Between the two wrist drives of a humanoid's arm sits a short link: the first drive turns it, and it carries the second. Take the first drive's output face and axis as datum. That face is 47 mm across, with a 22 mm recess 2.5 mm deep and four M3 threads on a 31.5 mm circle. The second drive is a 48 mm cylinder lying crosswise. Its axis is 56 mm along the arm and 21 mm back from the face, so its side stands 3 mm proud of the face. That side has a flat, 9 mm wide and 2 mm deep, which runs along the arm and has two M3 threads 10 mm apart. Both drives, and the one that twists the forearm, give 11 N m each at peak. Left and right wrists together take 40 a year, and on the right one the second drive points the other way.

Both drives are reached from the same side, so a flat plate can join them. It is 6 mm of 6061, milled, and tapers from 47 mm at the output to an 11 mm radius end.

A round pad, 3 mm high, bridges the step between output face and second drive, and a 2.2 mm spigot centres it. Four cap screws sit in a 4 mm deep pocket over a 5 mm floor, so their 3 mm heads lie below the surface.

A key, 18 × 8.9 × 2 mm, fills the second drive's flat. The drive cannot roll on it while the screws hold. The forearm's twist is the worst load, since it tips the drive over the key's long edge: each screw sees 11 / (2 × 0.00445) = 1.24 kN, which an M3 holds.

The link is symmetric about its long axis, so the second drive can point either way.

The part in FreeCAD (millimetres):

```python
"""Wrist link."""

import math
import FreeCAD as App
import Part
from FreeCAD import Vector

CLEAR = {3: 3.4}  # ISO 273, medium
SUNK_HEAD = 2.24  # ISO 10642, in diameters
LEAD_IN = 0.4
SLIP = 0.06  # off the diameter of a pilot
KEY_PLAY = 0.05  # along each long side of the key, so that it enters the drive's flat
PILOT = 2.2  # length of a spigot
RUN = 1.0  # between links that turn past each other

# Joint drive 11. Its axis is Z, its output face lies at z = 0, and depths count back from there.
od = 48  # housing
flange = 6  # thickness of the output flange
recess = 22  # pilot recess in the output face
link_circle, link_thread, link_count = 31.5, 3, 4  # screws in the output face: circle, thread, count
pad_thread, pad_spacing = 3, 10  # two screws in the flat on the housing: thread, spacing
race_width = 8
gear_width = 15.5  # room for the reducer: the long cup of a high-torque strain wave set, and 1 mm
width = 5  # bearing of the rotor

SEAL_WIDTH = 3.0
SHOULDER = 1.0
PAD_DEPTH = 2.0

flange_d = od - 2 + 1
wall_at = flange + RUN + race_width + gear_width
motor_at = wall_at + SEAL_WIDTH + SHOULDER + width
pad_at = (wall_at + motor_at) / 2

WRIST_LINK = 56
WRIST_DROP = 14
WRIST_T = 6


def polar(r, angle, x=0.0, z=0.0):
    return Vector(x + r * math.cos(math.radians(angle)), r * math.sin(math.radians(angle)), z)


def lever(r0, r1, length, z):
    """Two round ends, at the origin and at length along the first axis, joined by their tangents."""
    a = math.degrees(math.acos((r0 - r1) / length))
    p = [polar(r0, k, 0, z) for k in (a, 180, -a)]
    q = [polar(r1, k, length, z) for k in (-a, 0, a)]
    return Part.Face(Part.Wire([
        Part.Arc(*p).toShape(),
        Part.LineSegment(p[2], q[0]).toShape(),
        Part.Arc(*q).toShape(),
        Part.LineSegment(q[2], p[0]).toShape(),
    ]))


def pilot():
    """The spigot that enters a drive's output face."""
    r = (recess - SLIP) / 2
    tip = Part.makeCone(r - LEAD_IN, r, LEAD_IN, Vector(0, 0, -PILOT))
    return tip.fuse(Part.makeCylinder(r, PILOT - LEAD_IN, Vector(0, 0, LEAD_IN - PILOT)))


def countersink(x, y, z, thread, depth):
    top = SUNK_HEAD * thread
    r = CLEAR[thread] / 2
    neck = (top - CLEAR[thread]) / 2
    shank = Part.makeCylinder(r, depth - neck, Vector(x, y, z - depth))
    return shank.fuse(Part.makeCone(r, (top + 1) / 2, neck + 0.5, Vector(x, y, z - neck)))


WRIST_AXIS = WRIST_DROP - pad_at  # along the wrist pitch output, which points down
WRIST_PLATE = WRIST_AXIS + od / 2

key, bottom = (motor_at - wall_at) / 2 - KEY_PLAY, WRIST_PLATE + WRIST_T

link = lever(flange_d / 2, 11, WRIST_LINK, WRIST_PLATE).extrude(Vector(0, 0, WRIST_T))
link = link.multiFuse([
    Part.makeCylinder(flange_d / 2, WRIST_PLATE),
    pilot(),
    Part.makeBox(18, 2 * key, PAD_DEPTH, Vector(WRIST_LINK - 9, -key, WRIST_PLATE - PAD_DEPTH)),
]).removeSplitter()

link = link.cut(Part.makeCylinder((flange_d - 6) / 2, bottom - 5, Vector(0, 0, 5)))
link = link.cut(Part.makeCylinder((recess - 6) / 2, bottom + PILOT, Vector(0, 0, -PILOT)))

for k in range(link_count):
    place = polar(link_circle / 2, (k + 0.5) * 360 / link_count, 0, -1)
    link = link.cut(Part.makeCylinder(CLEAR[link_thread] / 2, 6.5, place))

for side in (1, -1):
    x = WRIST_LINK + side * pad_spacing / 2
    link = link.cut(countersink(x, 0, bottom, pad_thread, WRIST_T + PAD_DEPTH + 1))

result = link.removeSplitter()
Part.show(result)
```
